A robot's drive wheel has a planetary gear inside. The planets turn on pins that stand out of a fixed carrier. This part supports the free ends of the pins and carries the wheel's outer bearing. Depths run outward from the ends of the carrier's spacers.

- Pins: three, 10 in diameter, on a 60 circle, ending at depth 7.
- Spacers: three, 14 in diameter, on an 82 circle midway between the pins, each with an M6 screw from outside.
- Bearing: bore 20, width 12, inner face at depth 12; only its inner ring, 27 across, may be touched.
- Turning hub: bore 104, end wall at depth 13.5.
- The sun gear spins 1 mm below depth 0.
- Loads: 370 N a pin, half of it here; 500 N radially at the bearing.
- Grease inside. 600 a year.

Everything lies round one axis, so this is a turned disc with a stub, drilled and reamed afterwards on the mill.

The disc is 100 across, 2 mm clear of the turning hub all round, and flat towards the sun gear. At 9 thick it takes in the full 7 mm of each pin, and button heads of 3.3 end at 12.3, still 1.2 below the hub's end wall. The pin holes are 10.03, so the disc slides over all three at once. Pressure there is only 185 / (10 × 7) = 2.6 MPa.

A shoulder 25 across and 3 high meets the bearing's inner ring alone. The stub is 19.98, a slip fit, and 12 long. The load sits 6 from its root: 500 × 6 / 783 = 4 MPa, so the bearing sets its diameter, not strength. The material is 7075-T6.

The model, in build123d:

```python
"""Carrier cheek. Depth 0 lies at z = 52, and depths run along +z."""

import math
from build123d import *

CLEAR = {3: 3.4, 4: 4.5, 5: 5.5, 6: 6.6, 8: 9}
RIM_OUT = 64
OUTER_BEARING = (20, 42, 12)
SLIP = 0.02
MODULE = 1
SUN_TEETH = 12
PLANET_TEETH = 48
ORBIT = MODULE * (SUN_TEETH + PLANET_TEETH) / 2
CARRIER_D = 100
CHEEK_Z = 52
CHEEK_TOP = 61
SPACER_PCD = 82
PLANET_PIN = 10


def circle_of(d, count, start=0):
    return [(d / 2 * math.cos(a), d / 2 * math.sin(a)) for a in (math.radians(start + 360 * k / count) for k in range(count))]


def discs(d, plane=Plane.XY, at=((0, 0),)):
    with BuildSketch(plane) as sketch:
        with Locations(*at):
            Circle(d / 2)
    return sketch.sketch


def outline(corners, plane=Plane.XY):
    """A face through corners (x, y) or (x, y, radius)."""
    with BuildSketch(plane) as sketch:
        area = sum(a[0] * b[1] - a[1] * b[0] for a, b in zip(corners, [*corners[1:], corners[0]]))
        Polygon(*[c[:2] for c in corners][:: 1 if area > 0 else -1], align=None)
        for x, y, r in (c for c in corners if len(c) == 3):
            fillet(sketch.vertices().sort_by_distance((x, y, 0))[0], r)
    return sketch.sketch


def contour(steps):
    """Steps (diameter, z) or (diameter, z, chamfer) round a turned section, as points (radius, z)."""
    points, out = [Vector(s[0] / 2, s[1]) for s in steps], []
    for k, (step, p) in enumerate(zip(steps, points)):
        out += [p + (q - p).normalized() * step[2] for q in (points[k - 1], points[(k + 1) % len(points)])] if len(step) == 3 else [p]
    return [(p.X, p.Y) for p in out]


def turned(steps):
    return outline(contour(steps), Plane.XZ)


def cut_through(sketch):
    extrude(sketch, 1500, both=True, mode=Mode.SUBTRACT)


def drill(d, spots, plane=Plane.XY, depth=None):
    """Holes square to the plane: right through, or so deep behind it."""
    if depth:
        extrude(discs(d, plane, spots), -depth, mode=Mode.SUBTRACT)
    else:
        cut_through(discs(d, plane, spots))


PLANET_SPOTS = circle_of(2 * ORBIT, 3)
SPACER_SPOTS = circle_of(SPACER_PCD, 3, 60)
STUB_D = OUTER_BEARING[0] - SLIP
CHEEK = [(0, CHEEK_Z), (CARRIER_D, CHEEK_Z, 0.5), (CARRIER_D, CHEEK_TOP, 0.5), (25, CHEEK_TOP), (25, RIM_OUT), (STUB_D, RIM_OUT),
         (STUB_D, RIM_OUT + OUTER_BEARING[2], 0.8), (0, RIM_OUT + OUTER_BEARING[2])]

with BuildPart() as cheek:
    revolve(turned(CHEEK))
    drill(PLANET_PIN + 0.03, PLANET_SPOTS)
    drill(CLEAR[6], SPACER_SPOTS)

result = cheek.part
```
